Behind the sweeping roller of an outdoor robot stands a wall that closes the roller's chamber and lets litter through to a suction duct. Grit and twigs strike it, and it is always damp.

Millimetres; x to the rear, y from the centreline, z from the ground:

- Roller: 100 across, 260 long, axis at x -217, z 50.
- Chamber cheeks: inner faces at y ±133. Roof underside at z 110.
- Frame floor: underside at z 26, front edge at x -147, with M4 nuts at x -135, y 0 and ±95.
- Duct mouth: 76 wide, z 46 to 100, its face at x -150.8, sealed by a foam ring 6 thick and 8 wide.
- A rubber lip, 2 thick and 260 long, hangs on the front below the mouth; its M3 screws lie at z 37, y ±38 and ±114.
- No hard part below z 20.

Quantity: 1,000 a year.

One L of 3 mm galvanised sheet does it: laser-cut, folded once, with the lip's holes tapped. The zinc holds off the damp, but grit will wear it from the front in time and the cut edges are bare, so some rust will show there. 3 mm of steel can spare it, so it needs no paint.

The wall's front stands at x -158, 9 behind the roller. Its rear face then leaves 4.2 to the duct, which squeezes the 6 mm foam by 30 %. It is 260 long, 3 short of each cheek, and ends at z 109, 1 under the roof.

The foot turns rearward under the frame's floor and takes three M4 screws from below. Their heads end at z 20.8, so they respect the ground limit, and the wall comes off without opening the frame.

The opening matches the duct, 76 × 54 with corners of 4, so no edge catches litter. At 3 mm the sheet gives an M3 screw six turns of thread, and the lip needs no nuts behind.

The part in CadQuery (millimetres):

```python
"""Roller wall."""

import cadquery as cq

SHEET = 3  # thickness of the wall's sheet
BEND_R = 4
CLEAR = {3: 3.4, 4: 4.5, 5: 5.5, 6: 6.6, 8: 9}  # clearance holes by screw size
FRAME_LOW = 26
FRAME_TOP = 110
ROLLER_L = 260
ROLLER_WALL_X = -158
WALL_FEET = [(-135, y) for y in (-95, 0, 95)]
SKIRT_SCREWS = (-114, -38, 38, 114)
REAR_SKIRT_Z = 37
PORT_W = 76
RISER = 54
MOUTH_Z = (46, 46 + RISER)

top = FRAME_TOP - 1
inner_x = ROLLER_WALL_X + SHEET
foot_x = WALL_FEET[0][0] + 9
bend_x, bend_z = inner_x + BEND_R, FRAME_LOW + BEND_R

wall = (
    cq.Workplane("XZ")
    .moveTo(ROLLER_WALL_X, top)
    .lineTo(ROLLER_WALL_X, bend_z)
    .tangentArcPoint((bend_x, FRAME_LOW - SHEET), relative=False)
    .lineTo(foot_x, FRAME_LOW - SHEET)
    .lineTo(foot_x, FRAME_LOW)
    .lineTo(bend_x, FRAME_LOW)
    .tangentArcPoint((inner_x, bend_z), relative=False)
    .lineTo(inner_x, top)
    .close()
    .extrude(ROLLER_L / 2, both=True)
)

mouth = (
    cq.Workplane("YZ", origin=(ROLLER_WALL_X, 0, sum(MOUTH_Z) / 2))
    .rect(PORT_W, MOUTH_Z[1] - MOUTH_Z[0])
    .extrude(SHEET)
    .edges("|X")
    .fillet(4)
)
foot_holes = cq.Workplane("XY").pushPoints(WALL_FEET).circle(CLEAR[4] / 2).extrude(FRAME_LOW)
skirt_holes = (
    cq.Workplane("YZ", origin=(ROLLER_WALL_X, 0, 0))
    .pushPoints([(y, REAR_SKIRT_Z) for y in SKIRT_SCREWS])
    .circle(3 / 2)
    .extrude(SHEET)
)

result = wall.cut(mouth).cut(foot_holes).cut(skirt_holes)
```
